Needle-wound coils in a 200 V servo motor must be kept off the steel of their slots, and this part insulates one slot. The slot is 55 mm long and 16 mm deep, 8.2 mm wide at the bore end and 16.8 mm at the back, with 0.6 mm corner radii and a 3 mm mouth that the needle must pass. A 2.6 mm thick insulating ring covers each end of the core. The winding runs at about 115 °C and is varnished afterwards; 144,000 pieces a year.

Every fraction of a millimetre here costs copper, so the liner is a film and not a moulding. Polyester film of class B (130 °C) stands the estimated 115 °C. A steel-rule die cuts the blank, which is then folded hot.

- One unbroken film, 0.25 mm thick, covers the back, both flanks and the two shoes. The only opening is the slot's mouth, so there is no seam behind the wire.
- The lips end at the edges of the mouth and leave the needle its full 3 mm.
- It is 60 mm long and stands 2.5 mm out of the core at each end. That gives the creepage distance, and stays just below the 2.6 mm end rings.
- The folds follow the slot's corners with 0.02 mm of play, so the film lies against the steel and varnish can fix it.

CAD program (OpenSCAD, mm):

```openscad
// Slot liner. One folded film lines yoke, flanks and shoes of a slot about +y.

$fn = 96;
eps = 0.01;

SHEET_T = 0.5;
SHEETS = 110;
CORE_L = SHEET_T * SHEETS;
TEETH = 12;
TOOTH_W = 12;
SLOT_FROM = 38.5;
SLOT_TO = 54.5;
SLOT_R = 0.6;
SLOT_MOUTH = 3;
// the slot liners stand out of the core by their creepage distance
FILM_T = 0.25;
FILM_PLAY = 0.02;
FILM_PROUD = 2.5;

HALF_PITCH = 180 / TEETH;

// Half the width of a slot at height y, between parallel-sided teeth.
function slot_x(y, inset) =
    (y * sin(HALF_PITCH) - TOOTH_W / 2 - inset) / cos(HALF_PITCH);

// A slot about +y, drawn in by inset, with its corners rounded.
module slot(inset = 0, r = SLOT_R) {
    y0 = SLOT_FROM + inset;
    y1 = SLOT_TO - inset;
    x0 = slot_x(y0, inset);
    x1 = slot_x(y1, inset);
    offset(r = r) offset(delta = -r)
        polygon([[x0, y0], [x1, y1], [-x1, y1], [-x0, y0]]);
}

FILM_L = CORE_L + 2 * FILM_PROUD;

linear_extrude(height = FILM_L)
    difference() {
        slot(FILM_PLAY);
        slot(FILM_PLAY + FILM_T, SLOT_R - FILM_T);
        // the mouth between the shoes
        translate([-SLOT_MOUTH / 2, SLOT_FROM])
            square([SLOT_MOUTH, FILM_PLAY + FILM_T + eps]);
    }
```
